The drive of a tap changer must lift straight off its glass-epoxy shaft and go back only in the right position; this part, on the shaft's top end, takes an estimated 26 Nm from it, plus 510 N sideways. Heights count from the end of the tube, which is 108 mm outside and 88 mm bore, with three 10 mm pin holes 30 mm below the end at 60°, 180° and 300°: a bearing of 80 x 125 x 22 mm sits at 15 mm and carries a selector of about 9 kg that turns separately, and the drive hub's three jaws, between radii 28 and 39 mm, reach down to 59.5 mm from the hub's face at 73.5 mm. The jaws are 23.9 mm wide at 0° and 17.9 mm at 120° and 240°, a fixed 18 mm pipe runs along the axis, the oil reaches 90 °C, and 300 are built yearly.

This is a steel end for a resin tube, with a bearing seat and a coupling in line. It is turned from C45, then the slots are milled and the pin holes drilled.

An 87.8 mm spigot goes 45 mm into the tube and is glued. Three 10 mm pins back up the glue: 26 Nm / 0.049 m / 3 = 177 N each, or 1.9 MPa on the tube's wall, so the drive holds even if the glue lets go in hot oil.

A 90 mm shoulder supports the bearing's inner ring on the 80 mm seat, and a circlip groove above locks it.

The top has three open slots, 14 mm deep, so the hub lifts off without tools. One is 24 mm wide and two are 18 mm, so the wide jaw fits in one position only. The 0.1 mm of play is about 0.2° at the jaws. With torque and side load on one jaw, its flank would see (776 + 510) / (11 x 13.5) = 8.7 MPa. The 48 mm bore clears the pipe.

The model, in OpenSCAD:

```openscad
// Shaft head.

$fn = 180;

SHAFT_D = 108;
SHAFT_BORE = 88;
SHAFT_Z1 = 1413;
SHAFT_PIN_Z = 1383;
HUB_Z = 1428;
JAWS = [[0, 24], [120, 18], [240, 18]];  // heading and width: the wide jaw lets it couple one way only
JAW_Z0 = 1472;
JAW_Z1 = 1486;

PIN_D = 10;
PIN_DEPTH = 22;


// Points of an arc about c, from angle a0 to a1.
function arc(c, r, a0, a1, steps = 24) =
    [for (k = [0:steps]) let (a = a0 + (a1 - a0) * k / steps) c + r * [cos(a), sin(a)]];

function groove(r, root, z0, z1) = [[r, z0], [root, z0], [root, z1], [r, z1]];


module shaft_head_blank() {
    spigot = SHAFT_BORE / 2 - 0.1;
    seat = HUB_Z - SHAFT_Z1;
    top = JAW_Z1 - SHAFT_Z1;
    round_r = 4;
    rotate_extrude()
        polygon(concat(
            [[24, -45]],
            arc([spigot - round_r, -45 + round_r], round_r, -90, 0),
            [[spigot, 0], [SHAFT_D / 2, 0], [SHAFT_D / 2, 5], [45, 5], [45, seat], [40, seat]],
            groove(40, 38.25, seat + 22, seat + 24.65),
            [[40, seat + 30], [39, seat + 33], [39, top], [24, top]]
        ));
}


difference() {
    shaft_head_blank();

    // jaw slots, open at the top
    for (jaw = JAWS)
        rotate([0, 0, jaw[0]])
            translate([0, -jaw[1] / 2, JAW_Z0 - SHAFT_Z1])
                cube([45, jaw[1], 21]);

    // radial pin holes through the spigot
    for (a = [60, 180, 300])
        rotate([0, 0, a])
            translate([SHAFT_BORE / 2, 0, SHAFT_PIN_Z - SHAFT_Z1])
                rotate([0, -90, 0])
                    cylinder(d = PIN_D, h = PIN_DEPTH);
}
```
